- Ground runner on one side of a 2.8 kg drone's landing gear.
- Datum: the runner's middle, level with the aircraft's centre; positive toward the tail.
- Two legs of 6 mm tube enter from above, square to the runner, at 15 and 75 mm. They end 3.6 mm past its axis and are bonded into an insert, 76 mm long, that will be made to suit the runner's inside.
- Ground contact must reach at least 130 mm ahead of and behind the datum, for uneven ground.
- Rubber end caps, made to suit, add 2 mm at each end.
- Worst landing: 55 N upward at either tip.
- Used on grass, gravel and tarmac, in dry weather.
- 200 a year.

A straight runner with two holes is best cut from drawn tube. 7075-T6 gives the strength for a thin wall, and anodising protects it on the ground.

I make it 296 mm long, or 300 mm with its caps, so it reaches 150 mm each way. The front tip then overhangs the nearer leg by 165 mm, and 55 N there bends the tube with 9.1 N m.

A 12 mm tube with a 0.4 mm wall has a section modulus of 41 mm³, which gives 220 MPa in the plain tube. At the front leg's hole only about 23 mm³ is left, so the stress there is about 390 MPa, against a yield near 500.

For that reason the holes go through the upper wall only. They are 6.2 mm, which leaves 0.1 mm of adhesive round each leg.

The model, in FreeCAD:

```python
"""Skid."""

import FreeCAD as App
import Part
from FreeCAD import Vector

GLUE = 0.1  # thickness of a bond line
LEG_D = 6
HOOPS = {"front": (-19, 21.9, 15), "rear": (36, 28.1, 75)}  # y at the top, at the waist and at the foot
SKID_D = 12
SKID_WALL = 0.4
SKID_L = 300
SKID_CAP = 2
FEET = [HOOPS[which][2] for which in HOOPS]
SKID_TUBE_L = SKID_L - 2 * SKID_CAP

start = Vector(0, -SKID_TUBE_L / 2, 0)
along = Vector(0, 1, 0)
skid = Part.makeCylinder(SKID_D / 2, SKID_TUBE_L, start, along)
skid = skid.cut(Part.makeCylinder(SKID_D / 2 - SKID_WALL, SKID_TUBE_L, start, along))
for y in FEET:
    skid = skid.cut(Part.makeCylinder(LEG_D / 2 + GLUE, SKID_D, Vector(0, y, 0)))

result = skid
Part.show(result)
```
